- The bottom of a sheet-steel control cabinet that rides on a cutting gantry. It holds the cabinet, about 45 kg and 685 high, on a hollow beam.
- Datum: the middle of the cabinet's front edge, at its underside. Places are (right, back).
- Shell: inside 596 wide, from 2 to 258 back, corner radius 2.
- Beam: top from 20 to 180 back, wall 6. M6 threads at (±260, 55) and (±260, 145). Cable holes of 30 at (-205, 130), (-165, 130) and (-125, 130); one bush, 11 long, lines floor and beam.
- An earth screw at (60, 100) must sit on the beam's bare steel, with its wire led up into the cabinet.
- From below: a mains gland, M25 x 1.5, 29 across and without a nut, at (150, 218); the cabinet's own M6 earth screw at (60, 218).
- Starts and stops at 1 m/s², front to back.
- 60 a year.

Thickness settles most of this part. The bush leaves 5 above the beam's 6 wall, and 5 also gives the gland 3.3 turns of thread, so it needs no nut. Thin cabinet sheet could do neither, so the floor is laser-cut S235 plate, 596 x 256 x 5, with corners of radius 2 to sit in the shell's bends.

Four 7 holes take the M6 bolts into the beam. A stop pulls 45 N at mid-height, about 340 up: 45 x 340 / 90 = 170 N, shared by two bolts.

The cable holes are 31, 1 wider than the beam's, so the bush passes even if the cabinet sits slightly off. A 28 hole round the beam's earth screw lets washer and lug lie on the beam itself, not on painted plate.

Gland and cabinet earth sit in the part that overhangs the beam's back, where a spanner reaches them. The floor is welded in, and the earth point is masked before coating.

The part in build123d (millimetres):

```python
"""Electrical floor."""

from build123d import *

UP = (0, 0, 1)
BOTH = (1, -1)
ON_BASE = (Align.CENTER, Align.CENTER, Align.MIN)
CLEAR = {3: 3.4, 4: 4.5, 5: 5.5, 6: 6.6, 8: 9, 10: 11, 12: 13.5}  # clearance holes, ISO 273
SHEET = 2  # covers, hoods and cabinets
DUCT_Y = 520
CABLE_HOLE = 30
GLAND_D = 25
CABINET_Y = 420
CABINET_W = 600
CABINET_D = 260
CABINET_FLOOR = 5
CABINET_BOLTS = [(s * 260, DUCT_Y - CABINET_Y + t * 45) for s in BOTH for t in BOTH]
CABINET_DROPS = [(x, DUCT_Y - CABINET_Y + 30) for x in (-205, -165, -125)]
INLET_AT = (150, 218)
EARTH_X = 60
EARTH_Y = 218
BEAM_EARTH_Y = 100


def aim(point, way):
    """A place at point whose z points along way."""
    return Plane(point, z_dir=way).location


def at_z(z, points, centre=(0, 0)):
    return [(centre[0] + x, centre[1] + y, z) for x, y in points]


def drill(points, way, d, depth):
    """Holes in the part that is being built, from each point along way."""
    with Locations(*[aim(p, way) for p in points]):
        Cylinder(d / 2, depth, align=ON_BASE, mode=Mode.SUBTRACT)


def outline(points):
    """A sketch through points; a third number rounds that corner."""
    with BuildSketch() as sketch:
        with BuildLine():
            Polyline([p[:2] for p in points], close=True)
        make_face()
        for x, y, r in (p for p in points if len(p) > 2):
            fillet(sketch.vertices().sort_by_distance((x, y, 0))[0], r)
    return sketch.sketch


def cabinet_plate(t, *holes):
    x, y0, y1 = CABINET_W / 2 - SHEET, SHEET, CABINET_D - SHEET
    with BuildPart() as plate:
        extrude(outline([(-x, y0, SHEET), (x, y0, SHEET), (x, y1, SHEET), (-x, y1, SHEET)]), amount=t, dir=UP)
        for points, d in holes:
            drill(at_z(0, points), UP, d, t)
    return plate.part


result = cabinet_plate(CABINET_FLOOR, (CABINET_BOLTS, 7), (CABINET_DROPS, CABLE_HOLE + 1), ([INLET_AT], GLAND_D), ([(EARTH_X, EARTH_Y)], CLEAR[6]), ([(EARTH_X, BEAM_EARTH_Y)], 28))
```
